Please design the seat for a small ball bearing in a 6 mm steel side plate with a reamed 25 mm hole. Datum is the plate's outer face.

- The bearing is sealed, 8 x 19 x 6 mm. Its inner ring rests against a shaft shoulder 9 mm inboard of the datum, so the bearing fills the space from 3 to 9 mm inboard.
- The 8 mm shaft carries on outward through the plate.
- The part goes in from outside and must stop the bearing from moving outward.
- A coupling turns 14.5 mm outside the datum.
- The shaft swings back and forth by 180 degrees and loads the bearing with up to 105 N.
- Water and compost splash the outside. Forty a year.

At 105 N the seat carries only 105 / (19 x 6) = 0.9 MPa, so acetal is strong enough, and it does not rust. Both bearing seat and outside are turned in one chucking, which keeps them concentric.

The body is 25.1 mm where it sits in the 25 mm hole. A 2 mm flange stops it outside, and a 25.6 mm barb snaps out behind the plate. The end tapers to 24.4 mm to start the press.

Pressing squeezes the bore, so I turn the seat to 19.08 mm and expect it to close to a push fit on the bearing. The first pair must be measured. The seat is 6 mm deep and ends in a shoulder that holds the outer ring. A 15 mm relief, 1 mm deeper, keeps the inner ring free. The 9 mm hole clears the shaft by 0.5 mm all round and leaves little way in for dirt.

The model, in build123d:

```python
"""Bearing housing. Once it is pressed into the side plate, the bearing's outer ring is a push fit in it."""

from build123d import *

UP = (0, 0, 1)
DOWN = (0, 0, -1)
ON = (Align.CENTER, Align.CENTER, Align.MIN)
LEAD_IN = 0.5
PLASTIC_PRESS, BARB, BARB_PLAY = 0.1, 0.3, 0.3  # acetal in a reamed hole, with a barb behind the plate
PLATE_T = 6
BEARING_D = 19
BEARING_W = 6
HOUSING_D, HOUSING_L, HOUSING_FLANGE_D, HOUSING_FLANGE_T, HOUSING_HOLE = 25, 9, 32, 2, 9
HOUSING_RELIEF_D, HOUSING_RELIEF = 15, 1
HOUSING_SEAT_D = BEARING_D + 0.08  # closes to the bearing's size as the housing is pressed into its plate
HOUSING_OUTSIDE = [(HOUSING_D - 2 * BARB, HOUSING_L), (HOUSING_D + 2 * BARB, PLATE_T + 1), (HOUSING_D + 2 * BARB, 0), (HOUSING_FLANGE_D, 0), (HOUSING_FLANGE_D, -HOUSING_FLANGE_T)]


def boss(d, length, start=(0, 0, 0), way=UP, mode=Mode.ADD):
    with Locations(Plane(start, z_dir=way)):
        Cylinder(d / 2, length, align=ON, mode=mode)


def bore(d, length, start=(0, 0, 0), way=UP):
    boss(d, length, start, way, Mode.SUBTRACT)


def lead_in(d, start, way):
    """The chamfer at the mouth of a bore."""
    with Locations(Plane(start, z_dir=way)):
        Cone(d / 2 + LEAD_IN, d / 2 - LEAD_IN, 2 * LEAD_IN, align=ON, mode=Mode.SUBTRACT)


def turned(*steps, mode=Mode.ADD):
    """A body about Z through steps of (diameter, z)."""
    with BuildSketch(Plane.XZ) as half:
        with BuildLine():
            Polyline((0, steps[0][1]), *((d / 2, z) for d, z in steps), (0, steps[-1][1]), close=True)
        make_face()
    revolve(half.sketch, Axis.Z, mode=mode)


def barbed_seat(hole, z0, z1):
    """The recess behind a barb, which is pressed into a plate's hole."""
    with BuildSketch(Plane.XY.offset(z0)) as ring:
        Circle(hole / 2 + 2 * BARB)
        Circle((hole + PLASTIC_PRESS) / 2, mode=Mode.SUBTRACT)
    extrude(ring.sketch, z1 - z0, mode=Mode.SUBTRACT)


with BuildPart() as housing:
    turned(*HOUSING_OUTSIDE)
    barbed_seat(HOUSING_D, 0, PLATE_T + BARB_PLAY)
    chamfer(housing.edges().sort_by(Axis.Z)[0], LEAD_IN)
    Hole(HOUSING_HOLE / 2)
    bore(HOUSING_SEAT_D, BEARING_W, (0, 0, HOUSING_L), DOWN)
    bore(HOUSING_RELIEF_D, BEARING_W + HOUSING_RELIEF, (0, 0, HOUSING_L), DOWN)
    lead_in(HOUSING_SEAT_D, (0, 0, HOUSING_L), DOWN)

result = housing.part
```
